Make the driver of a one-way wheel for a 20 g toy mouse, 300,000 a year. It sits on an axle end 1.1 mm square and 3.2 mm long, against the shoulder where the axle becomes 1.5 mm round, and must leave the last 1.4 mm free for a retainer. Round it the wheel has a pocket 1.2 mm deep, starting 0.1 mm inboard of the shoulder, with 15 inward steps from 4.8 to 4.5 mm radius and ramps between them. Forward it passes 0.4 N mm, or 1.4 N mm if the wheel jams; in reverse it must slip well below 0.14 N mm, the least that the floor's grip can hold.

The slip torque decides this part. Two curved arms, about 0.6 mm thick and 1.0 mm wide, sweep some 95° round the hub, so they are long for the 0.3 mm that they must fold. In TPU they fold easily. I estimate a slip of 0.02 N mm, still to be measured.

Forward, the blunt tip of one arm pushes against a step. The tips reach 4.78 mm radius and overlap the steps by 0.28 mm. At 0.4 N mm the force is 0.4 / 4.65 = 0.09 N. A jammed wheel raises it to 0.3 N, where the arm may fold, and that needs a test.

The hub is 3.1 mm across and 1.8 mm long, so it uses the square right up to the retainer. Its 1.06 mm square bore grips the axle. The bore's lead-in is only 0.1 mm, so its mouth is 1.26 mm square and the flat face lands on the 1.5 mm shoulder, 0.1 mm from the pocket's floor. A lead-in of 0.3 mm would open to 1.66 mm: the shoulder would enter it by 0.08 mm and leave only 0.02 mm between the disc and the pocket's floor, where any rubbing adds to the slip torque. Hub and arms share one flat face, which suits a simple mould.

The part in CadQuery (millimetres):

```python
"""Pawl disc. Its pawls push the free wheel forward, and fold in on the ramps in reverse. They are long and of TPU, and should slip at some 0.02 N mm, still to be measured."""

import math
import cadquery as cq

PLAY = 0.1  # between mouldings that sit together
GRIP = 0.04  # on the diameter of a press fit
LEAD_IN = 0.1  # keeps the bore's mouth narrower than the axle's 1.5 mm shoulder, which stops the disc
GAP = 0.2
HUB_R = 1.7
RATCHET_ROOT = 4.8
RATCHET_W = 1.2
PAWLS, PAWL_T, PAWL_SWEEP, PAWL_L = 2, 0.6, 95, 1.8
SQUARE = 1.1


def polar(r, degrees):
    return r * math.cos(math.radians(degrees)), r * math.sin(math.radians(degrees))


def square_bore(side, mouth, end):
    """A seat for a square end of the axle, with a lead-in at its mouth."""
    lead_in = (
        cq.Workplane("XY", origin=(0, 0, mouth))
        .rect(side + 2 * LEAD_IN, side + 2 * LEAD_IN)
        .workplane(offset=math.copysign(LEAD_IN, end - mouth))
        .rect(side, side)
        .loft(ruled=True)
    )
    return cq.Workplane("XY", origin=(0, 0, mouth)).rect(side, side).extrude(end - mouth).union(lead_in)


tip, heel, bow = polar(RATCHET_ROOT - 0.02, -0.3), polar(RATCHET_ROOT - PAWL_T - 0.1, -0.3), 0.74 * RATCHET_ROOT
arm = (
    cq.Workplane("XY")
    .moveTo(*polar(HUB_R - GAP, -PAWL_SWEEP - 25))
    .threePointArc(polar(bow, -PAWL_SWEEP / 2), tip)
    .lineTo(*heel)
    .threePointArc(polar(bow - PAWL_T - 0.1, -PAWL_SWEEP / 2), polar(HUB_R - 0.6, -PAWL_SWEEP))
    .close()
    .extrude(RATCHET_W - 2 * PLAY)
)

disc = cq.Workplane("XY").circle(HUB_R - 0.15).extrude(PAWL_L)
for i in range(PAWLS):
    disc = disc.union(arm.rotate((0, 0, 0), (0, 0, 1), i * 360 / PAWLS))
disc = disc.cut(square_bore(SQUARE - GRIP, 0, PAWL_L))

result = disc
```
